- The top closure of an oil separator. It also carries the filter element and four copper pipes.
- Shell: mild steel tube, 55 mm outside, 50 mm bore, square end.
- Pipe positions in mm from the axis, seen from inside the vessel:
  - gas inlet, 6.35 tube: (0, 0)
  - gas outlets, 6.35 tube: (17, 0) and (0, -17)
  - oil drain, 3.18 tube: (-21.5, 0), passing through to the vessel's bottom.
- Element: a 12 mm core tube on the axis, fed by the inlet. A 38 mm end plate sits 6 mm below the core's upper end; cleaned gas must pass over this plate to the outlets.
- Up to 2.4 MPa and 93 °C, factor of three on yield, helium-tight.
- 300 a year.

The outlets sit above the element's end plate, which would cover them if it lay against the head. A central boss solves this: 22 mm across, it stands 8 mm proud of the 9 mm plate and holds the element down by that much, so gas can flow across to both outlets.

The boss also takes the core in a 12.1 mm bore, 6 mm deep. The three gas pipes have 6.5 mm sockets, 6 mm deep, that step down to 4.5 mm; the step stops each pipe at the right depth for brazing. The drain pipe has to go on down, so its 3.3 mm hole runs straight through.

I turn the head from S235, which welds to the shell and takes a silver braze, then drill the off-centre holes on the mill. A 49.4 mm spigot centres it in the tube. The plate sees about 1.24 × 2.4 × 25²/9² = 23 MPa. Even doubled at a hole, that is a fifth of the yield.

The part in CadQuery (millimetres):

```python
"""Separator head, drawn upside down: its outside face lies on z = 0, and the vessel is toward +z."""

import cadquery as cq

SEPARATOR_D = 55
SHELL_WALL = 2.5
HEAD_RIM = 5
HEAD_T = 9
BOSS_D = 22
BOSS_H = 17
SPIGOT_PLAY = 0.6
SEPARATOR_SOCKETS, SEPARATOR_DRAIN = [(0, 0), (17, 0), (0, -17)], (-21.5, 0)  # gas inlet and two gas outlets; oil drain
CORE_D = 12
THROAT_D = 4.5
SOCKET, SOCKET_D, SENSE_SOCKET = 6, 6.5, 3.3  # braze sockets


def turned(profile):
    """A profile of (diameter, z) revolved."""
    points = [(d / 2, z) for d, z in profile]
    return cq.Workplane("XZ").polyline(points).close().revolve(360, (0, 0), (0, 1))


def head_profile(d):
    """Rim, spigot and boss of a vessel's end."""
    spigot = d - 2 * SHELL_WALL - SPIGOT_PLAY
    return [(d - 1, 0), (d, 0.5), (d, HEAD_RIM), (spigot, HEAD_RIM), (spigot, HEAD_T - 0.5), (spigot - 1, HEAD_T),
            (BOSS_D, HEAD_T), (BOSS_D, BOSS_H - 0.5), (BOSS_D - 1, BOSS_H)]


def braze_socket(depth, d=SOCKET_D, bore=THROAT_D):
    """A pipe's socket from z = 0 upward, and the passage beyond it."""
    return turned([(0, 0), (d, 0), (d, SOCKET), (bore, SOCKET), (bore, depth), (0, depth)])


def head(d, sockets=()):
    part = turned([(0, 0), *head_profile(d), (0, BOSS_H)])
    for x, y in sockets:
        part = part.cut(braze_socket(BOSS_H).translate((x, y, 0)))
    return part


core = cq.Workplane("XY", origin=(0, 0, BOSS_H - SOCKET)).circle((CORE_D + 0.1) / 2).extrude(SOCKET)
drain = cq.Workplane("XY").moveTo(*SEPARATOR_DRAIN).circle(SENSE_SOCKET / 2).extrude(HEAD_T, both=True)

result = head(SEPARATOR_D, SEPARATOR_SOCKETS).cut(core).cut(drain)
```
